On a coil winder, a bobbin is clamped between two cones on an M10 x 1.5 arbor, and this piece presses on the outer cone's flat back, which is 23.5 mm across with a 13 mm countersink in its middle. The operator tightens and removes it with bare fingers for every bobbin, at about 0.8 N m, and it must press with 400 N and stay tight at 3,000 rpm; the cone cannot turn on the arbor. It may take up to 12 mm of the arbor's length and 30 mm across, and 2,000 are needed a year.

Fingers supply 0.8 N m, and on an M10 thread that gives about 0.8 / (0.2 x 0.010) = 400 N, so a plain thumb nut is enough. The thread climbs only 3° and locks itself.

I turn it from free-cutting steel bar, which knurls and taps cleanly, and blacken it. The rim is 23.5 mm across, flush with the cone, so the fingers push with 0.8 / 0.01175 = 68 N. A straight knurl of 54 grooves gives them grip along the turning direction. At 11 mm long it holds more than seven turns of thread.

The face toward the cone is a neck 20 mm across and 3 mm long. It bears on the ring between 13 and 20 mm, at about 2 MPa. The outer end has a chamfered rim and a low 18 mm boss.

The model, in FreeCAD:

```python
"""Clamp nut. M10 thumb nut with a straight knurl."""

import FreeCAD as App
import Part
from FreeCAD import Vector

ARBOR_D = 10
NUT_D, NUT_L, NUT_NECK, NUT_BOSS, NUT_RIBS = 23.5, 11, (20, 3), (18, 1), 54


def section(*points):
    """A half section (radius, z) to revolve about z."""
    corners = [Vector(r, 0, z) for r, z in points]
    return Part.Face(Part.makePolygon(corners + corners[:1]))


rim, top = NUT_D / 2, NUT_L - NUT_BOSS[1]
bore = ARBOR_D / 2
nut = section((bore, 0), (NUT_NECK[0] / 2, 0), (NUT_NECK[0] / 2, NUT_NECK[1]), (rim, NUT_NECK[1]), (rim, top - 0.8),
              (rim - 0.8, top), (NUT_BOSS[0] / 2, top), (NUT_BOSS[0] / 2, NUT_L),
              (bore, NUT_L)).revolve(Vector(0, 0, 0), Vector(0, 0, 1), 360)

groove = Part.Face(Part.makePolygon([
    Vector(rim + 0.35, 0, 0), Vector(rim, 0.35, 0), Vector(rim - 0.35, 0, 0), Vector(rim, -0.35, 0),
    Vector(rim + 0.35, 0, 0),
])).extrude(Vector(0, 0, NUT_L))
nut = nut.cut([groove.rotated(Vector(0, 0, 0), Vector(0, 0, 1), i * 360 / NUT_RIBS) for i in range(NUT_RIBS)])

result = nut
Part.show(result)
```
